A cap closes the end of a gearbox snout, and its 52 mm spigot must press on the bearing cups inside just as its flange comes to rest. Castings and bearings vary, so something between flange and snout has to take up the difference, nominally 0.5 mm, to within 0.05 mm. The cap's face is 68 mm square with 9 mm corners, the snout's is at least as large, and four M8 bolts pass through on a 50 mm square. The pinion pushes the cap outward with about 0.6 kN. An O-ring on the spigot keeps the oil in. Allow for 1,200 gearboxes a year.

Oil is sealed elsewhere, so this piece only has to hold a thickness under the bolts. A one-piece frame cut from cold-rolled DC01 sheet does that. It keeps its thickness under clamping, where card or plastic would settle and slacken the bolts.

The drawn size is 0.5 mm. The same outline is cut in steps of 0.05 mm, and the fitter picks one by measurement.

It is 67 mm square, so its edge stays 0.5 mm inside the faces. The 52.5 mm hole clears the spigot, and the 9 mm holes clear the bolts. That leaves 4.6 mm of metal between the centre hole and each bolt hole, so it supports the flange right round and can be handled without tearing. Laser cutting needs no tool for each thickness.

The O-ring stands about 52.8 mm across in its groove, 0.3 mm more than the centre hole, and the cut edge could nick it. So the shim goes on the spigot first, up against the flange, and the O-ring after it.

The part in FreeCAD (millimetres):

```python
"""Cap shim."""

import FreeCAD as App
import Part
from FreeCAD import Vector


def square_of(side):
    return [(i * side / 2, j * side / 2) for i, j in ((1, 1), (-1, 1), (-1, -1), (1, -1))]


CLEAR = {3: 3.4, 4: 4.5, 5: 5.5, 6: 6.6, 8: 9, 10: 11}
TAPER_ROLLER = (25, 52, 16.25)
SNOUT_W = 68
CAP_BOLTS = square_of(50)
SHIM_T = 0.5

side = SNOUT_W - 1
shim = Part.makeBox(side, side, SHIM_T, Vector(-side / 2, -side / 2, 0))
corners = [e for e in shim.Edges if e.BoundBox.ZLength > SHIM_T / 2]
shim = shim.makeFillet(8.5, corners)

holes = [Part.makeCylinder(TAPER_ROLLER[1] / 2 + 0.25, SHIM_T + 2, Vector(0, 0, -1))]
for x, y in CAP_BOLTS:
    holes.append(Part.makeCylinder(CLEAR[8] / 2, SHIM_T + 2, Vector(x, y, -1)))
shim = shim.cut(holes)

result = shim
Part.show(result)
```
